A 3 kg cleaning robot rests its nose on a swivelling caster. This part joins the caster's fork to the chassis and is the axis on which it swivels.

Heights are from the top face of the fork.
- Fork: acetal, with a blind hole 3.96 mm across and 8.7 mm deep. The part must never turn or pull out in it.
- Chassis: a plastic bore from 1.1 to 14.0 mm, 4.1 mm across at its middle and 4.24 mm at its ends. It turns freely on the part, and its lower face takes the upward thrust.
- A DIN 6799 clip, size 3.2 and 0.6 mm thick, must hold the caster in when the robot is lifted.
- Load: up to 30 N upward, 7.5 mm off the axis.
- Wet floors and dust; no lubrication.
- 100,000 a year.

The offset load bends the stem with 30 × 7.5 = 225 N·mm. At 4 mm diameter that is 36 MPa, which soft steel carries easily, so I need no hardening.

A collar 7 mm across and 1.1 mm high fills the space between fork and chassis. It takes the thrust on about 24 mm², or 1.2 MPa on the plastic. Turning it from 7 mm bar would waste most of the metal. Its volume equals only 3.4 mm of 4 mm wire, so one heading blow forms it.

The lower 8 mm go into the fork and are knurled, because a smooth press fit in acetal relaxes: at a plain 4 mm they would be only 0.04 mm over the hole, and the stem would work loose. So 28 straight ridges are rolled there to 4.2 mm over their crests, which bite 0.12 mm into the acetal all round and keep the stem from turning. Three rings, 0.6 mm wide and 3.6 mm across, break the ridges; the acetal springs back into them and keeps the stem from pulling out. Even at a ring, the full 225 N·mm would give only 49 MPa. The clip's groove is rolled, 3.2 mm across and 0.7 mm wide. It starts at 14.2 mm, just above the chassis, so the clip does not bind. Both ends are chamfered for entry. Zinc plating handles the damp.

The part in build123d (millimetres):

```python
"""Caster stem. Knurled where the fork grips it; its collar bears the robot, and an E-clip in the groove keeps it in"""

from build123d import *

CUT = Mode.SUBTRACT
WELL_Z = 31.1
FORK_TOP = 30
STEM_D = 4
STEM_TOP = 44
CLIP_D, CLIP_GROOVE = 3.2, (STEM_TOP - FORK_TOP + 0.2, STEM_TOP - FORK_TOP + 0.9)  # for a DIN 6799 clip
KNURL_D, KNURL_RIDGES, KNURL_RINGS = 4.2, 28, (-5.2, -3.2, -1.2)  # over the crests; the heights of the rings that break the ridges


def polygon(points, r=0):
    area = sum(a[0] * b[1] - a[1] * b[0] for a, b in zip(points, [*points[1:], points[0]]))
    with BuildSketch() as s:
        Polygon(*(points if area > 0 else points[::-1]), align=None)
        if r:
            fillet(s.vertices(), r)
    return s.sketch


def turned(profile, mode=Mode.ADD, start=0, arc=360):
    """A profile of (r, z) revolved about z."""
    revolve(Rot(0, 0, start) * Plane.XZ.location * polygon(profile), Axis.Z, arc, mode=mode)


def stem_profile():
    r, top, crest, end = STEM_D / 2, STEM_TOP - FORK_TOP, KNURL_D / 2, KNURL_RINGS[-1]
    return [(0, -8), (crest - 0.4, -8), (crest, -7.6), (crest, end), (r, end), (r, 0), (3.5, 0), (3.5, WELL_Z - FORK_TOP), (r, WELL_Z - FORK_TOP),
            (r, top + 2.2), (r - 0.3, top + 2.5), (0, top + 2.5)]


low, high = CLIP_GROOVE
with BuildPart() as p:
    turned(stem_profile())
    turned([(CLIP_D / 2, low), (STEM_D, low), (STEM_D, high), (CLIP_D / 2, high)], CUT)
    for z in KNURL_RINGS:
        turned([(KNURL_D / 2 - 0.3, z - 0.3), (STEM_D, z - 0.3), (STEM_D, z + 0.3), (KNURL_D / 2 - 0.3, z + 0.3)], CUT)
    root = KNURL_D / 2 - 0.2
    with BuildSketch(Plane.XY.offset(-9)):  # the grooves between the ridges run out in the last ring
        with PolarLocations(0, KNURL_RIDGES):
            add(polygon([(root, 0), (root + 0.22, -0.22), (root + 0.22, 0.22)]))
    extrude(amount=KNURL_RINGS[-1] + 9, mode=CUT)

result = p.part
```
